Background: a breaker's short-circuit magnet pulls in a hinged iron plate, which turns the trip bar. Design the plate.

Datum: back of the pole's conductor y = 0, case back z = 0, pole's middle x = 0.

- Hinge: 3 mm pin along x at y = 6.5, z = 31, between yoke cheeks 21 apart.
- Pole faces: two, x = ±10.5 to ±12.5. With the plate at rest at y = 10.5 they meet its face from z = 11.5 to 20.5 after 12° of swing.
- Springs: two of 1.1 N, 4 mm outside, press on the same face at x = ±11.5, z = 23.
- Bimetal: 16 wide, y = 3 to 3.8, up to z = 50. It passes through the hinge's width and bends up to 2.5 mm toward +y.
- Trip screw: tip at x = 9.55, y = 4.5, z = 47. Push it at least 1.2 mm toward +y, and stand clear of it at rest.
- Bay width 29 at z = 38, narrowing to 28.5 at z = 11.5. A case post stops the plate below z = 15.5, near x = 12.5 in one pole and x = -12.5 in the other.
- Warm, dry. 4,000 a year.

The plate must be magnetic, cheap to repeat and hinged round a strip that it may not touch. I stamp it from 1.5 mm DC01 and zinc it.

The face is 27 mm wide, so it covers both pole faces and the springs and leaves at least 0.75 mm to each bay wall. Above z = 25.5 it narrows, and two ears bend back to the pin. They are 17.6 mm apart inside, 0.8 mm clear of the bimetal on each side, and 20.6 mm outside, 0.2 mm clear of the yoke. Round reliefs at the bends' ends keep the sheet from tearing.

One ear carries a tail up to z = 50.5, in line with the trip screw. At rest it stands 1.8 mm off. In 12° of swing, 16 mm above the pin, it moves 3.3 mm and so pushes the screw by 1.5 mm, against the 1.2 mm needed. The pin's holes are 3.1 mm, for a free fit. Their edges lie only 0.95 mm from the bends, which would pull them oval, so I drill them through both ears after bending, before the zinc.

CAD program (FreeCAD, mm):

```python
"""Main armature. A clapper on two ears. As the yoke pulls it in, the tail of one ear strikes a screw in the trip bar.

Here y is the brief's y less 57; x and z are the brief's.
"""

import math
import FreeCAD as App
import Part
from FreeCAD import Vector

SHEET = 1.5
SIDES = (-1, 1)
PIN_HOLE = 3.1
ADJUSTER_Z = 47
MAIN_YOKE_INSIDE = 21
MAGNET_ENDS = (11.5, 20.5)
CLAPPER_AT = (-50.5, 31)
CLAPPER_FACE = -46.5
CLAPPER_INSIDE = 17.6
CLAPPER_SPRING_Z = 23
ADJUSTER_TIP = -52.5


def outline(*corners):
    """A polygon on the YZ plane; a corner (y, z, r) is rounded. The first corner is sharp."""
    points = [Vector(0, c[0], c[1]) for c in corners]
    edges = []
    last = points[0]
    for i in range(1, len(corners)):
        p = points[i]
        if len(corners[i]) == 2:
            edges.append(Part.LineSegment(last, p).toShape())
            last = p
            continue
        r = corners[i][2]
        a = (points[i - 1] - p).normalize()
        b = (points[(i + 1) % len(points)] - p).normalize()
        half = a.getAngle(b) / 2
        start = p + a * (r / math.tan(half))
        middle = p + (a + b).normalize() * (r / math.sin(half) - r)
        end = p + b * (r / math.tan(half))
        edges.append(Part.LineSegment(last, start).toShape())
        edges.append(Part.Arc(start, middle, end).toShape())
        last = end
    edges.append(Part.LineSegment(last, points[0]).toShape())
    return Part.Face(Part.Wire(edges))


(y, z), root, tail, neck = CLAPPER_AT, CLAPPER_FACE - SHEET, ADJUSTER_TIP - 1.8, CLAPPER_INSIDE / 2 - SHEET
low, top, shoulder = z - 3.5, z + 3.5, CLAPPER_SPRING_Z + 2.5
plain = outline((root, low), (root, top), (y - 4, top, 3), (y - 4, low, 3))
tailed = outline((root, low), (root, top), (y, top + 2, 2), (tail, ADJUSTER_Z - 3, 2), (tail, ADJUSTER_Z + 3.5, 1), (tail - 3.5, ADJUSTER_Z + 3.5, 1),
                 (tail - 3.5, ADJUSTER_Z - 4, 3), (y - 4, top + 1, 3), (y - 4, low, 3))

wide = Part.makePolygon([Vector(px, CLAPPER_FACE, pz) for px, pz in (
    (-neck, shoulder), (-13.5, shoulder), (-13.5, MAGNET_ENDS[0]),
    (13.5, MAGNET_ENDS[0]), (13.5, shoulder), (neck, shoulder))])
narrow = Part.makePolygon([Vector(px, CLAPPER_FACE, pz) for px, pz in (
    (neck, low), (neck, top), (-neck, top), (-neck, low))])
left, right = [Part.Arc(Vector(i * neck, CLAPPER_FACE, shoulder),
                        Vector(i * (neck - (low - shoulder) / 2), CLAPPER_FACE, (low + shoulder) / 2),
                        Vector(i * neck, CLAPPER_FACE, low)).toShape() for i in SIDES]  # bend reliefs
plate = Part.Face(Part.Wire([wide, right, narrow, left])).extrude(Vector(0, SHEET, 0))
plate = plate.makeFillet(1, [e for e in plate.Edges if abs(e.CenterOfMass.x) > 13.4 and e.Length < 2 * SHEET])

parts = []
for i, ear in zip(SIDES, (plain, tailed)):
    # the bend from the plate to the ear
    section = Part.Face(Part.makePolygon([Vector(i * neck, py, pz) for py, pz in (
        (CLAPPER_FACE, low), (CLAPPER_FACE + SHEET, low), (CLAPPER_FACE + SHEET, top),
        (CLAPPER_FACE, top), (CLAPPER_FACE, low))]))
    parts.append(section.revolve(Vector(i * neck, root, 0), Vector(0, 0, 1), -i * 90))
    parts.append(ear.translated(Vector(i * CLAPPER_INSIDE / 2, 0, 0)).extrude(Vector(i * SHEET, 0, 0)))
armature = plate.multiFuse(parts)
pin = Part.makeCylinder(PIN_HOLE / 2, MAIN_YOKE_INSIDE, Vector(-MAIN_YOKE_INSIDE / 2, y, z), Vector(1, 0, 0))
armature = armature.cut(pin).removeSplitter()

result = armature
Part.show(result)
```
